- Needed: 720,000 a year, 24 for each servo motor.
- Job: insulate one side of a coil from the steel core, and from the coil of another phase in the same slot.
- Datum: the motor's axis, y along the tooth, z from the middle of the core, which is 54 mm long.
- The coil's side of the slot: tooth flank at x = 3 mm, shoe at y = 22.8, yoke at y = 32. The slot's middle line runs through the axis, 15° from the tooth.
- The coil: four layers of 0.9 mm wire, wound while that side of the slot is open. Beyond the core the coil sides run on for up to 6 mm, then turn away from their neighbours.
- Plastic caps on the core's ends have feet 2.5 mm high beside the insulation.
- Voltage: 200 V class, tested at 1,500 V to the core. Varnish soaks the winding afterwards.

Room in the slot belongs to copper, so I use 0.2 mm polyester film, cut from the reel and folded hot.

The back lies on the tooth's flank, with one leg on the shoe and one on the yoke. After winding, a lip folds up from the shoe to y = 25, and a flap from the yoke comes down over it to y = 23.4. The 1.6 mm overlap closes the film round the coil. The flap stops 0.1 mm short of the slot's middle. With the neighbour's flap, two films part the phases.

The film is 59 mm long, 2.5 mm beyond the core at each end, level with the caps' feet. Creepage from wire to core is thus 2.5 mm along the film plus its 0.2 mm edge.

Between y = 24 and 31 the flap runs on to 8.5 mm beyond the core. These tabs part the coils until they have begun to turn away from each other.

The model, in CadQuery:

```python
"""Slot liner. Polyester film; its back lies on the tooth's flank at x = 0, and y = 0 is midway between shoe and yoke, so the motor's axis is at x = -3, y = -27.4. Lip and flap are folded shut over the finished coil, so that two films part the phases in each slot."""

import math
import cadquery as cq

TEETH, LAMINATIONS, LAMINATION_T = 12, 108, 0.5
STACK_L = LAMINATIONS * LAMINATION_T  # gauged to within one sheet
TOOTH_W = 6
SHOE_Y = 22.8
YOKE_Y = 32
LINER_T, LINER_OVER = 0.2, 2.5  # 2.7 of creepage from wire to core
FLAP_GAP, FLAP_Y, LIP_Y = 0.1, 23.4, 25  # the flap's distance from the middle of the slot, its edge, and the edge of the lip under it
TAB_YS, TAB_OVER = (24, 31), 8.5


def lean(height, degrees):
    return height * math.tan(math.radians(degrees))


def beside_slot(y, gap):
    """The place at y that lies gap short of the slot's middle, in the liner's coordinates."""
    half = 180 / TEETH
    return cq.Vector(lean(y, half) - gap / math.cos(math.radians(half)) - TOOTH_W / 2, y - (SHOE_Y + YOKE_Y) / 2)


def liner_corners(depth):
    """The film at depth below its outer face: lip, leg on the shoe, back, leg on the yoke, flap."""
    w = (YOKE_Y - SHOE_Y) / 2 - depth
    flap, lip = FLAP_GAP + depth, FLAP_GAP + LINER_T + depth + 0.02
    skew = (depth - LINER_T / 2) * math.sin(math.radians(180 / TEETH))  # the film's ends are cut square
    return [
        beside_slot(LIP_Y + skew, lip),
        beside_slot(SHOE_Y + depth, lip),
        cq.Vector(depth, -w),
        cq.Vector(depth, w),
        beside_slot(YOKE_Y - depth, flap),
        beside_slot(FLAP_Y + skew, flap),
    ]


outer, inner = liner_corners(0), liner_corners(LINER_T)
film_l = STACK_L + 2 * LINER_OVER
liner = (
    cq.Workplane("XY", origin=(0, 0, -film_l / 2))
    .polyline(outer + inner[::-1])
    .close()
    .extrude(film_l)
)
for corners, radius in ((inner, LINER_T), (outer, 2 * LINER_T)):
    liner = (
        liner.edges("|Z")
        .filter(lambda e: any((e.Center() - c).Length < 0.01 for c in corners[1:-1]))
        .fillet(radius)
    )

# the flap goes on between the coils' heads
low, high = (beside_slot(y, FLAP_GAP + LINER_T / 2) for y in TAB_YS)
tab = (
    cq.Workplane("XY")
    .box(LINER_T, (high - low).Length, STACK_L + 2 * TAB_OVER)
    .rotate((0, 0, 0), (0, 0, 1), -180 / TEETH)
    .translate((low + high) * 0.5)
)

result = liner.union(tab)
```
